- Closes a pool robot's dry battery pod and carries its circuit board; two lamps on the board must be seen from above.
- Datum: centre of the joint with the tub, z up, y toward the tail. The tub's room is 118 x 90 mm with 12 mm corners.
- A 2.5 mm cord seals 3.5 mm outside that room and pushes up with roughly 300 N.
- Screw bosses of the tub: (±69, 0), (±69, ±33), (±31.5, ±55).
- Board: 54 x 72 mm, top face at z 3, holes at (±11, ±31).
- A push switch on it, at y -12, reaches z 12.5. A rubber boot and its clamping ring sit above at z 17, with screws at x ±11 and an 8 mm opening.
- Battery packs end at z -2.3, at x ±39.6, and need a 3.5 mm foam pad against the lid.
- All screws are thread-forming, 2.9 mm: 13 mm long into the tub, 9.5 mm long for the board and the clamping ring.
- Water pressure 0.25 bar.
- 30,000 a year.

A clear lid saves a separate sealed window for the lamps, and polycarbonate is tough enough to carry the screws too.

The cord lifts the lid between its screws, so stiffness matters most at the edge. The flange is 3 mm thick. Directly above the cord stands a wall 2 mm thick and 7 mm high, and gussets join each of the ten lugs to it. A thin lip reaches 2 mm into the tub and keeps loose leads off the cord when the lid goes on.

The middle rises as a dome, 66 x 84 mm outside with 3 mm walls, which leaves 3 mm around the board. Four posts hang from its roof to z 3 and hold the board from above. The roof's outer face is at z 17, with the 8 mm opening and two blind screw posts for the boot.

Beside the dome the underside is flat at z 0, so the pads are squeezed by 1.2 mm and steady the packs. Pilot holes are 2.5 mm, to spare the polycarbonate.

CAD program (FreeCAD, mm):

```python
"""Pod lid. Clear, so that the lamps shine through; it carries the board. An upstand over the O-ring stiffens it, and a lip keeps the leads off the ring. Heights count from the pool floor: the joint with the tub, z 0 in the brief, is at z 132 here"""

import math
import FreeCAD as App
import Part
from FreeCAD import Vector

DRAFT = 1
BUTTON_Y = -12
POD_WALL = 3
POD_W = 118
POD_L = 90
POD_R = 12
POD_RIM_Z = 132
FLANGE_W = 7
UPSTAND_H = 7
LUG_W = 11
LID_LUGS = [(s * 69, y, -90 * s) for s in (1, -1) for y in (-33, 0, 33)] + [(s * 31.5, t * 55, 90 - 90 * t) for s in (1, -1) for t in (1, -1)]  # place, and the turn that points y outward
DOME_W, DOME_L, DOME_Z, BOOT_SCREW_X = 66, 84, 149, 11
BOARD_Z = 135
BOARD_HOLES = [(s * 11, t * 31) for s in (1, -1) for t in (1, -1)]
CLEAR = 3.2
BOSS = 6.2
LID_PILOT = 2.5  # wider in polycarbonate
LUGS = [App.Placement(Vector(x, y, 0), App.Rotation(Vector(0, 0, 1), a)) for x, y, a in LID_LUGS]


def tan(angle):
    return math.tan(math.radians(angle))


def peg(d, z0, z1, draft=DRAFT):
    """A boss or core pin: d across at z0, widening by its draft toward z1."""
    base, axis, h = Vector(0, 0, z0), Vector(0, 0, z1 - z0), abs(z1 - z0)
    return Part.makeCone(d / 2, d / 2 + h * tan(draft), h, base, axis) if draft else Part.makeCylinder(d / 2, h, base, axis)


def rod(d, z0, z1):
    return peg(d, z0, z1, 0)


def pilot(d, mouth, floor):
    """A screw's cored hole, which has its size 4 mm behind the mouth."""
    return peg(d + 8 * tan(0.55), mouth, floor, -0.55)


def outline(w, l, r, z):
    """A rectangle about the z axis, w by l with corners r, at height z."""
    x, y = w / 2 - r, l / 2 - r
    corners = [Vector(x, y, z), Vector(-x, y, z), Vector(-x, -y, z), Vector(x, -y, z)]
    if not r:
        return Part.makePolygon(corners + corners[:1])
    arcs = [Part.makeCircle(r, c, Vector(0, 0, 1), 90 * i, 90 * i + 90) for i, c in enumerate(corners)]
    edges = []
    for i, arc in enumerate(arcs):
        edges += [Part.makeLine(arcs[i - 1].Vertexes[-1].Point, arc.Vertexes[0].Point), arc]
    return Part.Wire(edges)


def slab(w, l, r, z0, z1, draft=DRAFT):
    """A rib, pad or pocket: w by l with corners r at z0, widening by its draft toward z1."""
    more = abs(z1 - z0) * tan(draft)
    wires = [outline(w, l, r, z0), outline(w + 2 * more, l + 2 * more, r + more if r else 0, z1)]
    return Part.makeLoft(wires, True, True)


def across(profile, width):
    """A side profile (y, z), width wide about x = 0."""
    points = [Vector(-width / 2, y, z) for y, z in profile]
    return Part.Face(Part.makePolygon(points + points[:1])).extrude(Vector(width, 0, 0))


def at(points, shape):
    return [shape.translated(Vector(x, y, 0)) for x, y in points]


def pod_flange(z, draft=DRAFT):
    """The flange and its lugs, from the joint of tub and lid to z."""
    flange = slab(POD_W + 2 * FLANGE_W, POD_L + 2 * FLANGE_W, POD_R + FLANGE_W, POD_RIM_Z, z, draft)
    pad = slab(LUG_W, 12, 2, POD_RIM_Z, z, draft).translated(Vector(0, -2, 0))
    return flange.multiFuse([pad.transformed(lug.toMatrix()) for lug in LUGS]).removeSplitter()


def dome_room():
    return slab(DOME_W - 2 * POD_WALL, DOME_L - 2 * POD_WALL, 5, DOME_Z - POD_WALL, POD_RIM_Z - 3)


def lid_band(outer, inner, z0, z1):
    """A wall whose faces lie so far outside the dry room's rim at z0, thickening toward z1."""
    out, within = (slab(POD_W + 2 * by, POD_L + 2 * by, POD_R + by, z0, z1, way) for by, way in ((outer, DRAFT), (inner, -DRAFT)))
    return out.cut(within)


face, top = POD_RIM_Z + POD_WALL, POD_RIM_Z + POD_WALL + UPSTAND_H
gusset = across([(-6.5, face - 1), (3.4, face - 1), (3.4, face + 0.5), (-5.5, top - 0.3), (-6.5, top - 0.3)], 4).common(slab(1.5, 20, 0, top, face - 1))
boot = [(s * BOOT_SCREW_X, BUTTON_Y) for s in (1, -1)]

lid = pod_flange(face, -DRAFT)
lid = lid.multiFuse([slab(DOME_W, DOME_L, 8, DOME_Z, POD_RIM_Z + 1), lid_band(FLANGE_W / 2 + 1, FLANGE_W / 2 - 1, top, face - 1), lid_band(-0.4, -1.9, POD_RIM_Z - 2, POD_RIM_Z + 1)]).removeSplitter()
gussets = at([(s * (LUG_W / 2 - 1.3), 0) for s in (1, -1)], gusset)
lid = lid.multiFuse([g.transformed(lug.toMatrix()) for lug in LUGS for g in gussets]).removeSplitter()
lid = lid.cut(dome_room())
lid = lid.multiFuse(at(BOARD_HOLES, peg(BOSS - 0.4, BOARD_Z, DOME_Z - 1)) + at(boot, peg(BOSS - 0.4, DOME_Z - 8.5, DOME_Z - 1))).removeSplitter()
holes = [rod(CLEAR, POD_RIM_Z, face).transformed(lug.toMatrix()) for lug in LUGS] + at(BOARD_HOLES, pilot(LID_PILOT, BOARD_Z, DOME_Z - POD_WALL)) + at(boot, pilot(LID_PILOT, DOME_Z, DOME_Z - 7))
lid = lid.cut(holes + at([(0, BUTTON_Y)], rod(8, DOME_Z - POD_WALL, DOME_Z))).removeSplitter()

result = lid
Part.show(result)
```
